Each end of a stator stack needs a part that keeps the coils off the steel and guides the wire during winding. Datum: the stack's end face, on its axis.

- Stack: bore 60, which must stay clear; twelve teeth 8 wide, from radius 32 to 46, the first at 0°. Slot liners stand out 3 mm.
- Coils: 1.06 mm wire between radius 33.1 and 45.6, piling up 3.1 mm at the inner end and 6.4 mm at the outer. The winding needle needs a 3 mm lane between teeth.
- At the rear end a ring-shaped circuit board, 1.6 thick, rests 14 mm above the datum. It has notches 3.4 wide, floor at radius 47.3, at 45°, 195° and 285°.
- The surrounding bore is 100.

400 V winding at up to 140 °C. The same part serves both ends, 800 a year.

PPS-GF40 stands the 140 °C and flows into thin walls, and 800 a year with this much shape calls for a mould.

Over each tooth lies a saddle 4.5 high, so the wire turns 1.5 mm beyond the liner's end. Its top edges are rounded to 1.2 for the wire. It is hollow underneath, which keeps the wall near 1.7.

Inner cheeks, 10.5 high, stop turns from falling into the bore; the coil reaches only 7.6 there. They are 13 wide, which leaves 3.2 mm between neighbours for the needle.

The outer wall is 14 high and carries the board above coils that reach 10.9. It is 1.9 thick at the foot and leans 1° on both faces for release. Three tabs, 3 wide, enter the board's notches. Their uneven spacing allows only one position.

CAD program (CadQuery, mm):

```python
"""End insulator."""

from math import cos, radians, sin, tan
import cadquery as cq

STATOR_INSIDE_D = 60
TEETH = 12
TOOTH_W, TOOTH_TIP, TOOTH_ROOT, SLOT_MOUTH, SLOT_FILLET = 8, 32, 46, 3.5, 0.5
HALF_PITCH = 180 / TEETH
INSULATOR_D, INSULATOR_BASE_T, INSULATOR_WALL, INSULATOR_H, INSULATOR_DRAFT = 99.2, 1.5, 1.9, 14, 1
SADDLE_H, SADDLE_R, CHEEK_T, CHEEK_W, CHEEK_H, CHEEK_FILLET = 4.5, 1.2, 1.6, 13, 10.5, 0.4
SADDLE_WALL = 1.7
TAB_W, TAB_H, TAB_ANGLES = 3, 2.5, (45, 195, 285)


def turned(point, angle):
    (x, y), a = point, radians(angle)
    return x * cos(a) - y * sin(a), x * sin(a) + y * cos(a)


def slot_corners():
    """One stator slot about +x: from the mouth round the tooth tip, flank and root, and back."""
    mouth = ((TOOTH_TIP - SLOT_MOUTH / 2 * sin(radians(HALF_PITCH))) / cos(radians(HALF_PITCH)), -SLOT_MOUTH / 2)
    half = [(STATOR_INSIDE_D / 2 - 1, -SLOT_MOUTH / 2), mouth, turned((TOOTH_TIP, TOOTH_W / 2), -HALF_PITCH), turned((TOOTH_ROOT, TOOTH_W / 2), -HALF_PITCH)]
    return [*half, (TOOTH_ROOT / cos(radians(HALF_PITCH)), 0), *[(x, -y) for x, y in reversed(half)]]


def slot_cutter():
    return (
        cq.Workplane("XY")
        .polyline(slot_corners())
        .close()
        .extrude(INSULATOR_BASE_T)
        .edges("|Z")
        .filter(lambda e: abs(abs(e.Center().y) - SLOT_MOUTH / 2) > 1e-3)
        .fillet(SLOT_FILLET)
    )


def saddle_core():
    """The hollow under one saddle, which keeps its wall even."""
    length = TOOTH_ROOT - TOOTH_TIP
    section = cq.Sketch().rect(length, TOOTH_W - 2 * SADDLE_WALL).vertices().fillet(SADDLE_R)
    return (
        cq.Workplane("XY", origin=(TOOTH_TIP + SADDLE_WALL / 2 + length / 2, 0, 0))
        .placeSketch(section)
        .extrude(SADDLE_H - SADDLE_WALL, taper=INSULATOR_DRAFT)
        .faces(">Z")
        .edges()
        .fillet(SLOT_FILLET)
    )


def all_round(body, start=0):
    """One copy of the body per tooth, about the Z axis."""
    return cq.Workplane("XY").polarArray(0, start, 360, TEETH).eachpoint(lambda loc: body.val().moved(loc))


slot, core = slot_cutter(), saddle_core()

cheek = (
    cq.Workplane("XY", origin=(TOOTH_TIP - CHEEK_T / 2, 0, 0))
    .rect(CHEEK_T, CHEEK_W)
    .extrude(CHEEK_H, taper=INSULATOR_DRAFT)
)
tooth = (
    cq.Workplane("YZ", origin=(TOOTH_TIP - CHEEK_T / 2, 0, 0))
    .center(0, SADDLE_H / 2)
    .rect(TOOTH_W, SADDLE_H)
    .extrude(INSULATOR_D / 2 - INSULATOR_WALL / 2 - TOOTH_TIP + CHEEK_T / 2)
    .edges("|X and >Z")
    .fillet(SADDLE_R)
    .union(cheek)
    .edges("|Y")
    .edges(cq.selectors.NearestToPointSelector((TOOTH_TIP, 0, SADDLE_H)))
    .fillet(CHEEK_FILLET)
)

wall_inside, lean = INSULATOR_D / 2 - INSULATOR_WALL, INSULATOR_H * tan(radians(INSULATOR_DRAFT))
wall = (
    cq.Workplane("XZ")
    .polyline([(wall_inside, 0), (INSULATOR_D / 2, 0), (INSULATOR_D / 2 - lean, INSULATOR_H), (wall_inside + lean, INSULATOR_H)])
    .close()
    .revolve(360, (0, 0, 0), (0, 1, 0))
)
insulator = (
    cq.Workplane("XY")
    .circle(INSULATOR_D / 2 - INSULATOR_WALL / 2)
    .circle(TOOTH_TIP + 1)
    .extrude(INSULATOR_BASE_T)
    .cut(all_round(slot, HALF_PITCH))
    .union(wall)
    .union(all_round(tooth))
    .cut(all_round(core))
)

tab = (
    cq.Workplane("XY", origin=(wall_inside + INSULATOR_WALL / 2, 0, INSULATOR_H))
    .rect(INSULATOR_WALL - 4 * lean, TAB_W)
    .extrude(TAB_H, taper=INSULATOR_DRAFT)
)
for angle in TAB_ANGLES:
    insulator = insulator.union(tab.rotate((0, 0, 0), (0, 0, 1), angle))

result = insulator
```
